Four small carriages move the zoom lenses of a stereo microscope, and this shape serves two of them, so 5,000 are needed a year for use at 10 to 40 C. Measured from the lens's centre, with up meaning toward the partner carriage on the same rod, it carries a lens 16 mm across and 3.6 mm thick at the edge with 15 mm clear, slides 40 mm on a greased 5 mm rod 18 mm behind, and holds an M2.5 follower screw that reaches 3.4 mm in, 21 mm up and facing back from 24 mm behind, close to a slide plate at 24.3 mm. A tension spring 7.5 mm outward of the rod pulls it up with 1 N, a hairpin spring presses the follower outward with 0.6 to 1.4 N, and at the lowest place the microscope's mid-plane, with a mirrored carriage beyond, passes 10.6 mm inward of the lens axis.

The lens hangs 18 mm off its rod, so the guide has to be long. The rod bore is 5.03 mm wide and about 28 mm long: 0.03 mm of play tips the lens by only 0.03 x 18 / 28 = 0.02 mm. At 5,000 a year I die-cast the shape in A380 aluminium, then bore it and mill the lens seat.

The plate reaches at most 10 mm inward, which keeps it clear of the mid-plane and leaves a rim of about 1.6 mm round the lens. The seat is 16.2 mm wide, so the lens can be centred while its cement sets.

The hairpin's push behind the rod turns the carriage. A land 0.3 mm high, on the inner side of the sleeve, then meets the slide plate and fixes the angle. Between the sleeve's back and the rod there is 3.5 mm of metal for the follower's thread. Beside the sleeve the plate thins to a 1.6 mm tab with a 1.5 mm hole for the spring's hook.

The part in OpenSCAD (millimetres):

```openscad
// Carriage A. The origin is on the lens's axis, 1 mm above the lens's centre.

$fn = 96;
eps = 0.01;

DRAFT = 1.5;

MOVING_D = 16;
MOVING_CLEAR = 15;
MOVING_EDGE = 3.6;
MOVING_LENS = -1;
MOVING_SHOULDER = MOVING_LENS + MOVING_EDGE / 2;
MOVING_PLAY = 0.2;
ROD_Y = 18;
ROD_D = 5;
FOLLOWER_AT = 20;
HOOK_X = 7.5;
CARRIAGE_BACK = 24;
PADDLE_T = 5;
YOKE_Y = CARRIAGE_BACK + 0.3;

// A rectangle raised from z = 0 and narrowing by the taper; lead carries its sides on below z = 0.
module prism(x0, x1, y0, y1, height, taper, lead = 0) {
    a = -lead * tan(taper);
    b = height * tan(taper);
    polyhedron(
        points = [
            [x0 + a, y0 + a, -lead], [x1 - a, y0 + a, -lead],
            [x1 - a, y1 - a, -lead], [x0 + a, y1 - a, -lead],
            [x0 + b, y0 + b, height], [x1 - b, y0 + b, height],
            [x1 - b, y1 - b, height], [x0 + b, y1 - b, height]
        ],
        faces = [
            [0, 1, 2, 3], [4, 5, 1, 0], [7, 6, 5, 4],
            [5, 6, 2, 1], [6, 7, 3, 2], [7, 4, 0, 3]
        ]
    );
}

// The plane (x, z) at y; heights run toward the viewer.
module front(y) {
    translate([0, y, 0]) rotate([90, 0, 0]) children();
}

// Goes down from z = 0.
module hole(d, depth) {
    translate([0, 0, -depth]) cylinder(d = d, h = depth + 0.6);
}

module carriage_holes() {
    translate([0, 0, PADDLE_T / 2]) hole(MOVING_CLEAR, 6);
    translate([0, ROD_Y, 26]) hole(ROD_D + 0.03, 29.5);
    translate([HOOK_X - 1.3, ROD_Y, PADDLE_T / 2]) hole(1.5, 3);
    translate([0, CARRIAGE_BACK, FOLLOWER_AT]) rotate([-90, 0, 0]) hole(2.5, 5);
}

module paddle() {
    intersection() {
        front(CARRIAGE_BACK)
            prism(-12, 12, -PADDLE_T / 2, PADDLE_T / 2, CARRIAGE_BACK + 9.8, 1);
        translate([0, 0, -5])
            linear_extrude(height = 10)
                polygon([
                    [-5.4, 25], [-5.9, 12], [-10, 3], [-9.6, -4], [-4, -10], [4, -10],
                    [9.6, -4], [10, 12], [8.6, 14], [8.4, 21], [5.4, 25]
                ]);
    }
}

module cast_carriage() {
    difference() {
        paddle();
        // leaves a thin tab for the spring's hook
        front(CARRIAGE_BACK)
            prism(4.8, 14, -6, PADDLE_T / 2 - 1.6, 9.5, 1, lead = eps);
    }
    // sleeve on the rod
    front(CARRIAGE_BACK)
        prism(-4.5, 4.5, -2, 26, 10.5, DRAFT);
    // the hairpin keeps this land on the slide
    front(CARRIAGE_BACK)
        mirror([0, 0, 1])
            prism(-4.5, -2.7, 14, 26, YOKE_Y - CARRIAGE_BACK, 10);
}

// The lens is centred on its shoulder while the cement sets.
difference() {
    cast_carriage();
    translate([0, 0, MOVING_SHOULDER - PADDLE_T])
        cylinder(d = MOVING_D + MOVING_PLAY, h = PADDLE_T);
    carriage_holes();
}
```
